- Gives the palm of a robot hand its grip on tools and bottles held against it.
- Sits in a flat recess of a printed resin shell: 44.3 x 49.3 mm, corners of 5.65 mm radius, 0.6 mm deep. The recess has no holes.
- Objects of up to 2 kg, pressed on with up to 50 N, must not slide, and must touch this part before the shell.
- Dry rooms; oily or dusty objects now and then.
- Worn ones are replaced by the owner's technicians.
- 100 a year.

If this face alone held 2 kg at 50 N, it would need a friction coefficient of 19.6 / 50 = 0.39. Rubber reaches that on dry surfaces and a hard resin face may not. With oil between, rubber can fall to 0.2 or less, and this face then holds only 0.2 x 50 = 10 N, half of the weight. So the pad misses the need on heavy oily objects. The fingers that press from the far side can at best add as much again, and 20 N against 19.6 N leaves no margin at 0.2 and fails below it. Other grooves or a softer rubber don't surely cure this, as a thin film of oil stays between the faces, and this face alone would need 19.6 / 0.2 = 98 N, about twice the brief's 50 N.

This is open, and the lead engineer has to choose: heavy oily objects are wiped dry first, or they are carried with the palm turned up, so that their weight rests on the pad, or oily objects are limited to 0.5 kg, which this face holds down to a coefficient of 4.9 / 50 = 0.1. Until that is settled, heavy ones must be wiped dry before they are lifted.

The outline is 44 x 49 mm with 5.5 mm corners, which leaves 0.15 mm all round in the recess for glue and for spread in the moulding. At 1.5 mm thick it stands 0.9 mm proud, so objects meet rubber first. Under a flat object the mean pressure is only 50 / (44 x 49) = 0.023 N/mm². A bottle of 70 mm diameter touches a strip about 6 mm wide, at 50 / (6 x 49) = 0.17 N/mm². Rubber with a modulus of 3 N/mm² gives by about 0.17 / 3 x 1.5 = 0.09 mm there, so the pad hardly flattens.

Crossing V grooves, 0.7 mm wide and 0.3 mm deep, leave diamonds that repeat every 3.6 mm across and 4.5 mm along. They give dust and oil somewhere to go and leave 1.2 mm of solid rubber beneath. The texture comes straight from the mould, so it costs nothing per piece.

CAD program (FreeCAD, mm):

```python
"""Palm pad."""

import math

import FreeCAD as App
import Part
from FreeCAD import Vector

BADGE_R = 5.5
PALM_PAD = (44, 49)
PALM_PAD_T = 1.5
PALM_DIAMOND = (3.6, 4.5)
GRAIN_W = 0.7
GRAIN_DEPTH = 0.3
SIDES = (-1, 1)


def sin(angle):
    return math.sin(math.radians(angle))


def cos(angle):
    return math.cos(math.radians(angle))


def grain(size, diamond, height):
    """Two sets of crossing V grooves that leave a diamond texture on a face at that height."""
    angle = math.degrees(math.atan2(*diamond))
    step = diamond[0] * cos(angle)
    count = math.ceil((size[0] * cos(angle) + size[1] * sin(angle)) / step / 2)
    y = -sum(size) / 2
    bottom = Vector(0, y, height - GRAIN_DEPTH)
    right = Vector(GRAIN_W, y, height + GRAIN_DEPTH)
    left = Vector(-GRAIN_W, y, height + GRAIN_DEPTH)
    vee = Part.Face(Part.makePolygon([bottom, right, left, bottom]))
    groove = vee.extrude(Vector(0, sum(size), 0))
    return [
        [
            groove.translated(Vector((k + 0.5) * step, 0, 0)).rotated(Vector(0, 0, 0), Vector(0, 0, 1), side * angle)
            for k in range(-count, count)
        ]
        for side in SIDES
    ]


size = PALM_PAD
diamond = PALM_DIAMOND
thickness = PALM_PAD_T

pad = Part.makeBox(size[0], size[1], thickness, Vector(-size[0] / 2, -size[1] / 2, 0))
corners = [e for e in pad.Edges if e.BoundBox.ZLength > thickness / 2]
pad = pad.makeFillet(BADGE_R, corners)
for grooves in grain(size, diamond, thickness):
    pad = pad.cut(grooves)

result = pad
Part.show(result)
```
